- Job: the last and smallest spike in a row along the back or head of a toy dinosaur. Its larger neighbour stands 9.5 mm high, and this one should look clearly smaller.
- Datum: the outer skin at the centre of the opening.
- It sits in an oval opening of 8 × 6 mm, with the long axis on the joint between two shell halves. Each half forms one side, and they close round the spike.
- The shell wall is 2 mm thick. Behind the opening, a rib crosses with its face 5.5 mm below the skin.
- Children from three years will pull it, bend it and fall on it. It must not come out, push in or hurt.
- 200,000 a year.

A spike that children fall on should give way, so it is moulded in soft TPE and hollow.

- **Held in:** a flange of 10.4 × 8.4 mm lies inside the shell, wider than the 8 × 6 mm opening. Its front face lies 4.2 mm below the skin, so a pull can draw the spike out by about 2 mm before the flange meets the wall. It is soft, so the pull that it withstands must be tested. It is 1.2 mm thick, and its back lies 5.4 mm below the skin, 0.1 mm from the rib, so the spike cannot be pushed in.
- **No rattle:** the neck measures 8.4 × 6.4 mm. The closing halves squeeze it by 0.2 mm all round.
- **Shape:** it stands 6 mm high, well under its 9.5 mm neighbour. Eight shallow flutes run up it, and the tip is blunt, about 1 mm across.
- **Hollow:** the core tapers from 4.8 × 2.8 mm at the flange to 1.2 × 0.8 mm inside the spike. It saves material, softens the spike and draws straight out.

The mould parts through the flange, the widest section, so no slide is needed.

The part in CadQuery (millimetres):

```python
"""End spike."""

import math
import cadquery as cq

SPIKES = {"Crest": (11, 6, 11, -2), "Large spike": (9.5, 6, 14, 0), "Middle spike": (8.5, 5.5, 12, 2), "Small spike": (6.5, 4.5, 9.5, 2), "End spike": (4, 3, 6, 0)}
SPIKE_ROOT, SPIKE_FLANGE, SPIKE_SQUEEZE = 4.2, 1.2, 0.2

name = "End spike"

a, b, height, lean = SPIKES[name]


def ring(z, size, flutes):
    points = []
    for k in range(32):
        r = size * (1 - flutes * (k % 4 == 2))
        t = math.pi * k / 16
        points.append(cq.Vector(lean * (z / height) ** 2 + a * r * math.cos(t), b * r * math.sin(t), z))
    return cq.Wire.assembleEdges([cq.Edge.makeSpline(points, periodic=True, parameters=list(range(33)))])


root = cq.Workplane("XY", origin=(0, 0, -SPIKE_ROOT))
flange = root.ellipse(a + 1.2, b + 1.2).extrude(-SPIKE_FLANGE)
plug = (
    cq.Workplane("XY", origin=(0, 0, -SPIKE_ROOT))
    .ellipse(a + SPIKE_SQUEEZE, b + SPIKE_SQUEEZE)
    .extrude(SPIKE_ROOT + 0.3)
)
spike = cq.Solid.makeLoft([ring(height * t, size, flutes) for t, size, flutes in ((0, 0.99, 0.04), (0.25, 0.93, 0.13), (0.5, 0.78, 0.17), (0.72, 0.57, 0.17), (0.9, 0.33, 0.12), (1, 0.12, 0.02))])

# hollow
hollow = (
    cq.Workplane("XY", origin=(0, 0, -SPIKE_ROOT - SPIKE_FLANGE))
    .ellipse(a - 1.6, b - 1.6)
    .workplane(offset=SPIKE_ROOT + SPIKE_FLANGE + 0.65 * height)
    .center(0.4 * lean, 0)
    .ellipse(0.5 * a - 1.4, 0.5 * b - 1.1)
    .loft()
)

result = flange.union(plug).union(cq.Workplane(obj=spike)).cut(hollow)
```
